A pressure sensor has to sit in an even 45 °C. This part is the wall round it, 4,000 a year. Heights are from the oven's floor.

The sensor is 52 mm across and must not be touched. The floor piece has a recess 59 mm across and 4 mm deep; the joint must conduct heat. A foil heater, running at about 3 W, is bonded round the outside from 6 to 32 mm; insulation limits the wall to 62 mm across.

A plastic cover, which an elbow can push sideways with 160 N, rests on top at 48 mm. Its plug measures 57 mm from 48 down to 43.6, 55.9 mm down to 42, then 53.8 mm down to 38. An O-ring of 1.5 mm cord sits just under the step at 42 and must go in undamaged. Three 2.2 mm screws enter the cover radially at height 45, at 60, 180 and 300°.

Even heat is the main demand, so the shell is 6061 aluminium with a 3 mm wall: 60 mm outside, 54 mm bore. Three watts flowing 20 mm along that wall drop only 3 × 0.02 / (167 × 537 mm²) = 0.7 K. The bore leaves 1 mm of air round the sensor.

The foot is 59.1 mm across and 4 mm high, a press fit of 0.1 mm in the recess, which gives metal contact without screws. Whether it holds 160 N at the top is to be tested.

The O-ring seals in a 56.1 mm bore, where 1.15 mm of room squeezes the cord by 23%. Above that the mouth opens to 57.2 mm, wider than the ring on its plug, so the ring passes the edges of the 2.4 mm screw holes without touching them. A cone 1.4 mm long then leads it into the seat. All these steps open upward and can be turned in one chucking.

The model, in FreeCAD:

```python
"""Oven shell. Its mouth is wider than the O-ring, which so passes the screw holes untouched."""

import FreeCAD as App
import Part
from FreeCAD import Vector

EDGE = 0.3
LIP_H = 4
OVEN_D, OVEN_BORE, OVEN_H, FOOT_D, PRESS = 60, 54, 48, 59, 0.1
SEAL_D = 56.1
SEAL_H = 2.2
MOUTH_D = 57.2
MOUTH_H = 4.6
MOUTH_LEAD = 1.4
SHOULDER_H = 6
COVER_SCREW_DROP = 3
COVER_ANGLES = (60, 180, 300)
SEAL_DEPTH = SHOULDER_H + SEAL_H


def radial(angle, radius, z):
    """A place on a round wall, its z axis pointing outward."""
    turn = App.Rotation(Vector(0, 0, 1), angle)
    return App.Placement(turn.multVec(Vector(radius, 0, z)), turn * App.Rotation(Vector(0, 1, 0), 90))


foot = Part.makeCylinder((FOOT_D + PRESS) / 2, LIP_H)
foot = foot.makeChamfer(EDGE, [e for e in foot.Edges if e.CenterOfMass.z < EDGE])
body = Part.makeCylinder(OVEN_D / 2, OVEN_H - LIP_H, Vector(0, 0, LIP_H))
shell = foot.fuse(body)

bore = Part.makeCylinder(OVEN_BORE / 2, OVEN_H)
seal = Part.makeCylinder(SEAL_D / 2, SEAL_DEPTH, Vector(0, 0, OVEN_H - SEAL_DEPTH))
mouth = Part.makeCylinder(MOUTH_D / 2, MOUTH_H, Vector(0, 0, OVEN_H - MOUTH_H))
lead = Part.makeCone(SEAL_D / 2, MOUTH_D / 2, MOUTH_LEAD, Vector(0, 0, OVEN_H - MOUTH_H - MOUTH_LEAD))
for tool in (bore, seal, mouth, lead):
    shell = shell.cut(tool)

screw_hole = Part.makeCylinder(1.2, OVEN_D / 2, Vector(0, 0, -OVEN_D / 4))
for a in COVER_ANGLES:
    place = radial(a, OVEN_D / 2, OVEN_H - COVER_SCREW_DROP)
    shell = shell.cut(screw_hole.transformed(place.toMatrix()))

result = shell.removeSplitter()
Part.show(result)
```
